- Anchors a levelling castor and a door's lower pivot pin in a front corner of a floor-standing laboratory cabinet. One design should serve both corners.
- Datum: the corner of the base's skirt, and the ground.
- Base: 2 mm sheet, underside 68 mm above ground; skirt 2 mm thick with a 2 mm inside bend.
- Castor: M10 stem, axis 24 mm in from the side and 23 mm behind the front. Its lock nut ends 50 mm above ground, and 16 mm of stem stands above that.
- Door pin: 5 mm, 24 mm long, axis 9 mm in and 10 mm back. It must stand 10 mm above the base, whose hole is 6 mm.
- An opening for a drip tray begins 46 mm in.
- Load: 234 kg filled. On an uneven floor two diagonal supports take it all, 1,150 N each.
- Wet floors. 800 a year.

The 2 mm base would give an M10 stem barely more than one turn of thread, and its 6 mm hole does not hold the door pin at all. A solid block under the sheet does both jobs.

It is sawn from 6061 bar, 40 x 66 x 18 mm, then drilled, reamed for the pin and tapped. Aluminium needs no coating against a wet floor. The 18 mm fills the height between lock nut and sheet and takes all 16 mm of stem: 1,150 / (π x 10 x 16 x 0.5) = 4.6 MPa in the thread. The castor pushes the block up against the base, so the load spreads over its top face, and two M5 screws behind the castor only keep it in place.

The pin is pressed 12 mm deep into a hole 0.03 mm under its size. The block stands 2 mm off the skirt, clear of the bends. Every hole goes right through, so the same block turned over fits the other corner.

The part in FreeCAD (millimetres):

```python
"""Castor block for the right front corner, centred on the origin.

Hole places are given from the middle of the cabinet's front; the skirt's corner is at x = 355, y = 0.
"""

import FreeCAD as App
import Part
from FreeCAD import Vector

THICK = 2
TIGHT = 0.03                                    # dowel pins are pressed into holes so much smaller
PIVOT_X = 346
PIVOT_Y = 10
PIN = 5
CASTOR = (331, 23)
BLOCK = (40, 66, 18)                            # castor block
BLOCK_SCREWS = [(318, y) for y in (45, 61)]


def rod(d, z0, z1, x, y):
    return Part.makeCylinder(d / 2, z1 - z0, Vector(x, y, z0))


BLOCK_AT = Vector(CASTOR[0], 2 * THICK + BLOCK[1] / 2, 0)
BLOCK_HOLES = [(CASTOR, 10), ((PIVOT_X, PIVOT_Y), PIN - TIGHT), *[(p, 5) for p in BLOCK_SCREWS]]

block = Part.makeBox(*BLOCK, Vector(*BLOCK) * -0.5)
holes = [rod(d, -BLOCK[2], BLOCK[2], x - BLOCK_AT.x, y - BLOCK_AT.y) for (x, y), d in BLOCK_HOLES]

result = block.cut(holes)
Part.show(result)
```
